- Carries the granular bed in an upright gas purifying column and lets the gas through, down in service and up in regeneration.
- Datum: the column's axis and the lower seam of its shell.
- Shell: 1,180 mm inside, up to 1% out of round. The part is lowered in from above.
- A ring of ledges, 35 mm wide, stands on the shell's wall; its top is at 20 mm.
- Two upright ribs stiffen the part from below: 12 mm thick, 1,000 mm long, 200 mm each side of the axis.
- A 0.8 mm woven screen on top holds back the 2 mm beads. The emptying nozzle's bore starts at 39 mm, and the screen must lie below it.
- Load: 753 kg of media and screens, 60 kg of what they take up, and an estimated 2 kN from the gas: 10 kN, spread evenly.
- Flow 0.137 m³/s; up to 250 °C; nothing may contaminate gas of 1 ppb purity.
- 40 a year.

This is a sieve plate that must stay flat under 10 kN at 250 °C. It is a 10 mm disc of 316L, laser cut and electropolished for the clean gas.

The diameter is 1,160 mm. That leaves 10 mm all round, while a shell 1% out of round closes in by at most 6 mm a side. In a round shell the plate rests on 25 mm of ledge.

The screen holds the beads, so the holes can be large: 137 of 40 mm, which pass 0.137 m³/s at 0.8 m/s. They stand on a square grid of 80 mm. The ribs then fall between two rows and are welded to solid metal. No hole lies over the ledges, where it would be blocked.

Between the ribs the plate spans 400 mm. Through a row of holes half the metal is left: 0.0091 x 400² / 8 = 182 N·mm per mm of width, over 8.3 mm², gives 22 MPa.

With the screen on it, the plate's top is at 30.8 mm, 8 mm under the emptying nozzle's bore and 2.7 mm under its wall.

CAD program (FreeCAD, mm):

```python
"""Bed support. z = 0 is its underside, which lies 20 mm above the shell's lower seam."""

from math import hypot

import FreeCAD as App
import Part
from FreeCAD import Vector

VESSEL_D, VESSEL_WALL = 1200, 10
SUPPORT_T = 10
SUPPORT_D = VESSEL_D - 2 * VESSEL_WALL - 20
PERFORATION, PERFORATION_PITCH, PERFORATION_RIM = 40, 80, 45


def grid(xs, ys):
    return [(x, y) for x in xs for y in ys]


rows = int(SUPPORT_D / 2 / PERFORATION_PITCH)
lines = [k * PERFORATION_PITCH for k in range(-rows, rows + 1)]

disc = Part.makeCylinder(SUPPORT_D / 2, SUPPORT_T)
holes = [
    Part.makeCylinder(PERFORATION / 2, SUPPORT_T, Vector(x, y, 0))
    for x, y in grid(lines, lines)
    if hypot(x, y) < SUPPORT_D / 2 - PERFORATION_RIM
]

result = disc.cut(holes)
Part.show(result)
```
